A handwheel must be pinned to its cabinet while the operator handles a blade. Your part slides in the wheel, parallel to its axis and 92 mm from it, in an 8.1 mm blind bore 31 mm deep that opens at the wheel's back face. That face is the datum.

The cabinet's skin is 8 mm behind it. A hardened bush with a 10 mm bore starts 8.6 mm behind it and is 12 mm long. A thumb knob enters from the rim and moves the part by 12 mm. Its 5.03 mm shank is pressed into the part and runs in a slot 5.1 mm wide, which opens into the bore from 8.45 to 25.55 mm inside the wheel. When free, the knob's axis is 23 mm inside the wheel.

When free, the part must clear the cabinet by at least 3 mm. It must stay where it is put, yet move with a few newtons. Locked, it holds 50 N at the handle, which sits at 80 mm radius. Room air; 400 a year.

The load at the bolt is 50 × 80 / 92 = 43 N. That is small, so the 8 mm bore sets the diameter. I turn it from 303 stainless steel, which needs no plating in a sliding fit.

It is 33 mm long. When free, the tip stands 4 mm out of the wheel and 4 mm off the cabinet. Pushed in by 12 mm, it enters the bush by 7.4 mm. The other end stays 2 mm short of the bore's floor. Chamfers of 0.6 mm help the tip find the bush.

A groove 2 mm wide and 5.5 mm in diameter takes a 1.5 mm O-ring. The ring is squeezed by 0.2 mm in the bore and holds the bolt by friction. It sits 15 mm inside the wheel when free and 3 mm when locked, so each move takes it over the end of the knob's slot. The slot's edges in the bore must be rounded by 0.3 mm, or they will shave the ring. Even if the load sat at the very tip and its full moment at the wheel's face, 16 mm away, fell on this groove, it would see 43 MPa.

The 5 mm cross hole for the knob is reamed after turning.

The model, in CadQuery:

```python
"""Lock bolt."""

import cadquery as cq

LOCK_TRAVEL = 12

# A turned piece along z, with its ends chamfered.
bolt = (
    cq.Workplane("XY", origin=(0, 0, -4))
    .circle(8 / 2)
    .extrude(33)
    .faces("<Z or >Z")
    .edges()
    .chamfer(0.6)
)

groove = cq.Workplane("XY", origin=(0, 0, 14)).circle(10 / 2).circle(5.5 / 2).extrude(2)
cross_hole = (
    cq.Workplane("YZ", origin=(0, 0, 11 + LOCK_TRAVEL))
    .circle(5 / 2)
    .extrude(5, both=True)
)

result = bolt.cut(groove).cut(cross_hole)
```
